- Purpose: joins a lifting column, with a robot arm on top, to its guide blocks and its drive.
- Datum: the column's centre line, at the height of the drive bracket's screws.
- Column: steel tube 180 mm square, 5 mm wall. Its closed lower end starts 26 mm above the datum.
- Four guide blocks at x = ±118, heights 6 and 178 mm. Each has a steel body 48 wide and 58 high, with four M6 threads on a 35 mm square.
- Drive bracket: four M10 threads at x = ±36 and ±56, height 0. It must settle where the ball screw puts it, within 1 mm.
- A fixed shelf edge passes 2 mm from the plane of the blocks' faces, so nothing may stand out there.
- Load: 1360 N m tipping, 1.4 kN weight.
- Quantity: 200 a year.

Tipping is carried by blocks 172 mm apart in height: 1360 / 0.172 / 2 = 4 kN on each. The lower blocks are worst off: their middles lie 28 mm outside the column and 20 mm below its end, so 34 mm from its corner, and the plate bends there with 136 N m. If only a strip as wide as the block's 58 mm carries this, 14 mm of plate sees 72 MPa.

S235 plate suits, because it is welded to the steel column. It is laser cut to 296 x 232 mm, just covering the blocks' steel bodies. Welding pulls it out of flat, so the block face is milled and the holes are drilled afterwards, in one holding.

The sixteen 6.6 mm block holes lie outside the column, where their screws can be reached. The plate hangs 50 mm below the column's end, so the bracket's screws go in from behind. Their holes are 12 mm for M10, which gives the 1 mm of freedom.

The part in build123d (millimetres):

```python
"""Carriage. y is the height above the floor, with the brief's datum at y = 230; z runs from the column's face at 0 to the blocks' faces at 14."""

from build123d import *

CLEAR = {3: 3.4, 4: 4.5, 5: 5.5, 6: 6.6, 8: 9, 10: 11, 12: 13.5}
DECK_Z = 150
MAST_FOOT_T = 25
MAST_Z = DECK_Z + MAST_FOOT_T
POST_X = 118
CARRIAGE_W, CARRIAGE_T, CARRIAGE_Z0, CARRIAGE_Z1 = 296, 14, 206, 438
BLOCK_PITCH = 35
BLOCK_Z = (236, 408)
BLOCK_HOLES = [(x * BLOCK_PITCH / 2, y * BLOCK_PITCH / 2) for x in (-1, 1) for y in (-1, 1)]
BUFFER_H = 40
BRACKET_Z = MAST_Z + BUFFER_H
BRACKET_T = 30
BRACKET_X = (36, 56)
BRACKET_HOLE = 12


def slab(w, h, r, z0, z1, at=(0, 0), on=Plane.XY, mode=Mode.ADD):
    with BuildSketch(on.offset(min(z0, z1))) as outline, Locations(at):
        RectangleRounded(w, h, r) if r else Rectangle(w, h)
    extrude(outline.sketch, abs(z1 - z0), dir=on.z_dir, mode=mode)


def rounds(d, z0, z1, spots=((0, 0),), on=Plane.XY, mode=Mode.ADD):
    with Locations(*[on.location * Pos(x, y, (z0 + z1) / 2) for x, y in spots]):
        Cylinder(d / 2, abs(z1 - z0), mode=mode)


def drill(d, z0, z1, spots=((0, 0),), on=Plane.XY):
    rounds(d, z0, z1, spots, on, Mode.SUBTRACT)


BRACKET_HOLES = [(side * x, BRACKET_Z + BRACKET_T / 2) for side in (-1, 1) for x in BRACKET_X]
CARRIAGE_HOLES = [(side * POST_X + x, z + y) for side in (-1, 1) for z in BLOCK_Z for x, y in BLOCK_HOLES]

with BuildPart() as p:
    slab(CARRIAGE_W, CARRIAGE_Z1 - CARRIAGE_Z0, 5, 0, CARRIAGE_T, (0, (CARRIAGE_Z0 + CARRIAGE_Z1) / 2))
    drill(BRACKET_HOLE, 0, CARRIAGE_T, BRACKET_HOLES)
    drill(CLEAR[6], 0, CARRIAGE_T, CARRIAGE_HOLES)

result = p.part
```
